Two half tubes carry a blimp's propellers, one on each side. Design the geared hub that joins them and tilts them together through 180 degrees.

Datum: the tilt axis at the ship's middle plane, in mm.

- Tubes: 6 across, 0.3 wall, coming in from both sides and ending at ±10. Each end has a notch 2 wide and 4 long, which must set its angle. Either tube must come out alone.
- Bushes: inner ends at ±33. They locate the hub sideways.
- Wheel: 36 teeth, module 1, 20 degrees, centre 27 away, face from 11.5 to 16.5 on the left.
- Rests: at ±20.3, 13 across, 1.2 wide; they support the hub during assembly.
- A two-wire lead leaves each tube's inner end. Its plug, 4.3 x 3.2, passes too.
- Nothing may swing beyond 16 from the axis.

Torque on the hub is at most 0.068 N·m. 100 a year.

Gear, hub and tube clamps become one piece, so nothing between them can slip. It is printed upright in PA12, with teeth and clamp jaws in the layers, and then each tube's seat is reamed to 6.05 mm.

- The gear has 18 teeth, for half the wheel's count, and a 6 mm face that covers the wheel's 5 mm.
- The hub is 12 mm across and 65.4 mm long, which leaves 0.3 mm to each bush.
- An open trough between the tubes lets both leads and their plugs out.
- A key reaches through each tube's notch. If one propeller is held, the key takes 0.068 / 0.00285 = 24 N on 0.3 x 3 mm, or 27 MPa, before the clamp takes its share.
- A slit clamp at each end, 9 mm wide with one screw, grips its tube alone. The tight seat lets it grip before the 1 mm slit closes. Its corner swings at about 13 mm.

The part in CadQuery (millimetres):

```python
"""Tilt pinion. Pinion and hub in one, along z, with +y up. Each half tube stops on the trough's floor, is clocked by a key and clamped; its lead leaves by the trough"""

import math
import cadquery as cq

TUBE_D = 6
SOCKET_PLAY = 0.12
TUBE_INNER = 10  # the tube is in two halves, each a finished unit with its motor and lead, which plug into the pinion's hub from outside
NOTCH_WIDTH, NOTCH_LENGTH = 2, 4
KEY_TIP, KEY_HEIGHT = 2, 1.5  # from the tube's axis outward: each key reaches right through the tube's wall
BUSH_Y = 42
BUSH_LENGTH = 9
HUB_D, END_PLAY, HUB_MOUTH, TROUGH_FLOOR = 12, 0.3, 0.8, 2.2
HUB_HALF = BUSH_Y - BUSH_LENGTH - END_PLAY
HUB_BORE, HUB_RELIEF = 6.05, 7  # reamed, so that the clamps grip with their slits still open; the reamer runs out in a wider length round the key
CLAMP_WIDTH, CLAMP_AT, CLAMP_SLIT, CLAMP_JAW, CLAMP_LUG = 9, 8, 1, 2.5, 7.5  # a slit clamp at each end of the hub
CLAMP_Y = HUB_HALF - CLAMP_WIDTH / 2
MODULE = 1
PINION_TEETH = 18
BACKLASH = 0.15
WHEEL_WIDTH = 5
PINION_FACE = 6
WHEEL_SEAT = 11.5
PINION_AT = WHEEL_SEAT - (PINION_FACE - WHEEL_WIDTH) / 2
PILOT = 1.7
SCREW_HOLE = 2.4


def sin(degrees):
    return math.sin(math.radians(degrees))


def cos(degrees):
    return math.cos(math.radians(degrees))


def polar(radius, degrees):
    return (radius * cos(degrees), radius * sin(degrees))


def gear_outline(teeth):
    """Involute teeth of 20 degrees, the first on +x."""
    pitch = MODULE * teeth / 2
    base, tip, root = pitch * cos(20), pitch + MODULE, pitch - 1.25 * MODULE
    involute = lambda r: math.degrees(math.tan(math.acos(base / r)) - math.acos(base / r))
    half = lambda r: 90 / teeth - math.degrees(BACKLASH / pitch / 2) + involute(pitch) - involute(max(r, base))
    foot = max(base, root)
    outline = cq.Workplane("XY").moveTo(*polar(root, -half(root)))
    for k in range(teeth):
        at, step = 360 * k / teeth, 360 / teeth
        if foot > root:
            outline = outline.lineTo(*polar(foot, at - half(foot)))
        outline = (
            outline.threePointArc(polar(pitch, at - half(pitch)), polar(tip, at - half(tip)))
            .threePointArc(polar(tip, at), polar(tip, at + half(tip)))
            .threePointArc(polar(pitch, at + half(pitch)), polar(foot, at + half(foot)))
        )
        if foot > root:
            outline = outline.lineTo(*polar(root, at + half(root)))
        outline = outline.threePointArc(polar(root, at + step / 2), polar(root, at + step - half(root)))
    return outline.close()


def both_ends(x, z, y=0):
    """Points at x and at z on either side of the middle, on a plane at height y that faces down."""
    return cq.Workplane("XZ", origin=(0, y, 0)).pushPoints([(x, -z), (x, z)])


bore = TUBE_D / 2 + SOCKET_PLAY
hub = cq.Workplane("XY").circle(HUB_D / 2).extrude(HUB_HALF, both=True)
teeth = gear_outline(PINION_TEETH).extrude(PINION_FACE).translate((0, 0, PINION_AT))
lugs = both_ends((CLAMP_AT + 3) / 2, CLAMP_Y, CLAMP_JAW).rect(CLAMP_AT + 3, CLAMP_WIDTH).extrude(CLAMP_JAW + CLAMP_LUG)
trough = cq.Workplane("XZ").workplane(offset=TROUGH_FLOOR).rect(2 * bore, 2 * TUBE_INNER).extrude(-HUB_D)
socket = (
    cq.Workplane("XZ")
    .polyline(
        [
            (0, TUBE_INNER),
            (bore, TUBE_INNER),
            (bore, TUBE_INNER + HUB_RELIEF),
            (HUB_BORE / 2, TUBE_INNER + HUB_RELIEF),
            (HUB_BORE / 2, HUB_HALF - HUB_MOUTH),
            (bore + HUB_MOUTH / 2, HUB_HALF),
            (0, HUB_HALF),
        ]
    )
    .close()
    .revolve(360, (0, 0), (0, 1))
)
key_length = NOTCH_LENGTH - NOTCH_WIDTH / 2
keys = (
    both_ends(0, TUBE_INNER + key_length / 2, KEY_TIP)
    .rect(NOTCH_WIDTH - 2 * SOCKET_PLAY, key_length)
    .extrude(-KEY_HEIGHT)
)
slits = both_ends(HUB_D, CLAMP_Y).rect(2 * HUB_D, CLAMP_WIDTH).extrude(CLAMP_SLIT / 2, both=True)
jaw_cuts = (  # this cut frees the jaw
    both_ends(HUB_D - 1, HUB_HALF - CLAMP_WIDTH - CLAMP_SLIT / 2, -CLAMP_SLIT / 2)
    .rect(2 * HUB_D, CLAMP_SLIT)
    .extrude(-HUB_D)
)
pilots = both_ends(CLAMP_AT, CLAMP_Y).circle(PILOT / 2).extrude(HUB_D, both=True)
screw_holes = both_ends(CLAMP_AT, CLAMP_Y).circle(SCREW_HOLE / 2).extrude(-HUB_D)

result = (
    hub.union(teeth)
    .union(lugs)
    .cut(trough)
    .cut(socket)
    .cut(socket.mirror("XY"))
    .union(keys)
    .cut(slits)
    .cut(jaw_cuts)
    .cut(pilots)
    .cut(screw_holes)
)
```
